- Surrounds the driver board at the rear of a robot joint, and holds three panel sockets.
- Datum: the housing's rear face, z = 0, 118 mm across; 90° is up.
- Housing: four M3 threads at 51 mm radius from 45°.
- Flush in that face lies a motor plate at up to 79 °C: 94 mm across, with four ears, 10 mm wide, to 56 mm radius from 28.1°.
- Board: 66 × 50 mm, centred, with a terminal reaching 29.5 mm up and z = 28.5. It is wired before the cap goes on, with motor leads that arch to 43.6 mm up, and needs air.
- Lid: 110 mm across, four M3 screws at 49 mm radius from 0°. It holds down the sockets' 2 mm flanges.
- Sockets: flanges 18 × 8 mm at 22 mm either side and 36 mm below the axis; a 13 mm hexagon 36.5 mm below it. Their bodies are 10.2 × 5.2 mm and 10 mm round.
- Room: 130 mm across, z = 42. Six a year.

PETG prints easily but softens near the motor plate's 79 °C, so the cap must not touch the plate. Its front is relieved by 1.5 mm over the plate and its ears, and it seats on the housing alone. A 6 mm boss keeps a wall round each screw.

The hoop is 118 mm outside with a 92 mm bore, which clears the board's corners, within 41.4 mm radius, and the motor leads' arch by 2.4 mm. At 29 mm long it covers the terminal with 0.5 mm to spare. The rear opening is 88 mm wide, so the cap passes over the wired board.

Below the board an 8 mm shelf holds the sockets. Its pockets open towards the board, so a socket drops in with its leads on and the lid shuts it in.

Eight windows, 29 × 13 mm, each with one leaning bar, let the air through. The cap prints with its rear face on the bed, and break-away supports carry the windows' roofs, the pockets' floors and the cap screws' seats. Those under the seats are pushed out through the 3.4 mm screw holes.

CAD program (FreeCAD, mm):

```python
"""Cap. Vented hoop round the driver, with a shelf for the three sockets; it passes over the wired driver, and seats on the housing alone."""

import FreeCAD as App
import Part
from FreeCAD import Vector
from math import atan2, cos, degrees, radians, sin, sqrt, tan

BODY_D = 118
CAP_LEN = 29
LEAD_IN = 0.5  # chamfer of seats and spigots
SEAM = 0.3  # edge break of the printed rings
SLIDE = 0.3
BOLTS, BOLT_PHASE = 4, 45  # the cap, the lid and the motor plate's ears take four screws each
M3_CLEAR = 3.4
M3_CBORE = 6.2
INSERT_HOLE_DEPTH = 7.5
M3_INSERT_D = 4
RIM_BORE = 94
SLOTS = 32
VENT_LEAN = 40
EAR_R, EAR_W, EAR_ROOT_R, EAR_PHASE = 51, 10, 3.5, 2.5 * 360 / SLOTS  # the motor plate's ears, each over a rib between two of the housing's 32 air slots
CAP_BORE, CAP_EDGE_R = 92, 4
WINDOWS, WINDOW_W, WINDOW_LEN, WINDOW_Z, WINDOW_CORNER, BAR_W = 8, 29, 13, 6, 2, 6.2
CAP_BOLT_R = 51
CAP_SCREW_SEAT = 5
HEAT_GAP, CAP_BOSS_D = 1.5, 6  # the cap stands clear of the hot motor plate, and keeps a wall round its screws
LID_BOLT_R = 49
SHELF_EDGE, SHELF_Y, SHELF_T = 44, -29.5, 8  # three pads back the lid's inserts; the shelf below the driver holds the sockets
SOCKET_FLANGE_T = 2
XT30 = (10.2, 5.2)
XT30_FLANGE = (18, 8)
M8_D = 10
M8_AF = 13
XT30_AT, M8_Y = (22, -36), -36.5
POWER_SOCKET = (XT30, XT30_FLANGE, XT30_AT)
DUMP_SOCKET = (XT30, XT30_FLANGE, (-XT30_AT[0], XT30_AT[1]))
SIGNAL_SOCKET = ((M8_D, M8_D), (M8_AF, M8_AF / cos(radians(30))), (0, M8_Y))
SOCKETS = (POWER_SOCKET, DUMP_SOCKET, SIGNAL_SOCKET)
Z_AXIS = Vector(0, 0, 1)


def polar(r, angle, z=0.0):
    return Vector(r * cos(radians(angle)), r * sin(radians(angle)), z)


def spots(r, count, phase=0.0, z=0.0):
    return [polar(r, phase + k * 360 / count, z) for k in range(count)]


def plate_outline(play=0.0):
    """The motor plate's outline with its ears, by which the cap's front is relieved; play is added on diameter."""
    rim = (RIM_BORE + play) / 2
    side = (EAR_W + play) / 2
    root = EAR_ROOT_R - play / 2
    # centre of the fillet between rim and ear, with the ear along x
    root_x, root_y = sqrt((rim + root) ** 2 - (side + root) ** 2), side + root
    spread = degrees(atan2(root_y, root_x))
    foot = polar(rim, spread)
    middle = Vector(root_x, root_y, 0) + polar(root, 225 + spread / 2)

    edges = []
    for k in range(BOLTS):
        angle = EAR_PHASE + k * 360 / BOLTS
        turn = App.Rotation(Z_AXIS, angle)

        def at(x, y):
            return turn.multVec(Vector(x, y, 0))

        edges += [
            Part.Arc(at(foot.x, -foot.y), at(middle.x, -middle.y), at(root_x, -side)).toShape(),
            Part.LineSegment(at(root_x, -side), at(EAR_R, -side)).toShape(),
            Part.Arc(at(EAR_R, -side), at(EAR_R + side, 0), at(EAR_R, side)).toShape(),
            Part.LineSegment(at(EAR_R, side), at(root_x, side)).toShape(),
            Part.Arc(at(root_x, side), at(middle.x, middle.y), at(foot.x, foot.y)).toShape(),
            Part.Arc(polar(rim, angle + spread), polar(rim, angle + 180 / BOLTS),
                     polar(rim, angle + 360 / BOLTS - spread)).toShape(),
        ]
    return Part.Face(Part.Wire(edges))


def leaning_strip(width, length):
    """Corners of a slot or bar that leans from the axis."""
    shift = length / 2 * tan(radians(VENT_LEAN))
    return [(-shift - width / 2, -length / 2), (-shift + width / 2, -length / 2), (shift + width / 2, length / 2), (shift - width / 2, length / 2)]


def rectangle(width, height, place, z):
    """Wire of a rectangle centred on place."""
    x, y = place
    corners = [Vector(x + i * width / 2, y + j * height / 2, z) for i, j in ((-1, -1), (1, -1), (1, 1), (-1, 1))]
    return Part.makePolygon(corners + corners[:1])


cap = Part.makeCylinder(BODY_D / 2, CAP_LEN)
cap = cap.makeFillet(CAP_EDGE_R, [e for e in cap.Edges if e.CenterOfMass.z > CAP_LEN - 0.01])
cap = cap.makeChamfer(SEAM, [e for e in cap.Edges if e.CenterOfMass.z < 0.01])

# relief for the motor plate, and the bore with its lead-in
cap = cap.cut(plate_outline(2 * HEAT_GAP).extrude(Vector(0, 0, HEAT_GAP)))
cap = cap.cut(Part.makeCylinder(CAP_BORE / 2, CAP_LEN - SHELF_T - HEAT_GAP, Vector(0, 0, HEAT_GAP)))
cap = cap.cut(Part.makeCone(CAP_BORE / 2 + LEAD_IN, CAP_BORE / 2, LEAD_IN, Vector(0, 0, HEAT_GAP)))
for spot in spots(CAP_BOLT_R, BOLTS, BOLT_PHASE):
    cap = cap.fuse(Part.makeCylinder(CAP_BOSS_D / 2, HEAT_GAP, spot))
cap = cap.removeSplitter()

# opening of the shelf
shelf_z = CAP_LEN - SHELF_T
opening = Part.makeCylinder(CAP_BORE / 2, SHELF_T, Vector(0, 0, shelf_z))
opening = opening.common(Part.makeBox(2 * SHELF_EDGE, SHELF_EDGE - SHELF_Y, SHELF_T, Vector(-SHELF_EDGE, SHELF_Y, shelf_z)))
cap = cap.cut(opening)
for (width, height), _, (across, up) in SOCKETS:
    corner = Vector(across - (width + SLIDE) / 2, up - (height + SLIDE) / 2, shelf_z)
    cap = cap.cut(Part.makeBox(width + SLIDE, 2 * SHELF_T, SHELF_T, corner))

# seats of the socket flanges
for _, (width, height), place in SOCKETS:
    w, h = width + SLIDE, height + SLIDE
    corner = Vector(place[0] - w / 2, place[1] - h / 2, CAP_LEN - SOCKET_FLANGE_T)
    cap = cap.cut(Part.makeBox(w, h, SOCKET_FLANGE_T, corner))
    mouth = Part.makeLoft([rectangle(w, h, place, CAP_LEN - LEAD_IN),
                           rectangle(w + 2 * LEAD_IN, h + 2 * LEAD_IN, place, CAP_LEN)], True, True)
    cap = cap.cut(mouth)

# windows, each with a leaning bar
window_depth = (BODY_D - CAP_BORE) / 2 + 3
window_x = BODY_D / 2 - window_depth
window = Part.makeBox(window_depth, WINDOW_W, WINDOW_LEN, Vector(window_x, -WINDOW_W / 2, WINDOW_Z))
window = window.makeFillet(WINDOW_CORNER, [e for e in window.Edges if abs(e.Vertexes[0].X - e.Vertexes[-1].X) > 1])
strip = [Vector(window_x, x, WINDOW_Z + WINDOW_LEN / 2 + y) for x, y in leaning_strip(BAR_W, WINDOW_LEN)]
bar = Part.Face(Part.makePolygon(strip + strip[:1])).extrude(Vector(window_depth, 0, 0))
window = window.cut(bar)
for k in range(WINDOWS):
    cap = cap.cut(window.rotated(Vector(0, 0, 0), Z_AXIS, (k + 0.5) * 360 / WINDOWS))

# screws of the cap
for spot in spots(CAP_BOLT_R, BOLTS, BOLT_PHASE):
    cap = cap.cut(Part.makeCylinder(M3_CLEAR / 2, CAP_LEN + 2, spot - Vector(0, 0, 1)))
    cap = cap.cut(Part.makeCylinder(M3_CBORE / 2, CAP_LEN - CAP_SCREW_SEAT, spot + Vector(0, 0, CAP_SCREW_SEAT)))

# inserts for the lid
for spot in spots(LID_BOLT_R, BOLTS, z=CAP_LEN):
    cap = cap.cut(Part.makeCylinder(M3_INSERT_D / 2, INSERT_HOLE_DEPTH, spot - Vector(0, 0, INSERT_HOLE_DEPTH)))
    cap = cap.cut(Part.makeCone(M3_INSERT_D / 2, M3_INSERT_D / 2 + SEAM, SEAM, spot - Vector(0, 0, SEAM)))

result = cap.removeSplitter()
Part.show(result)
```
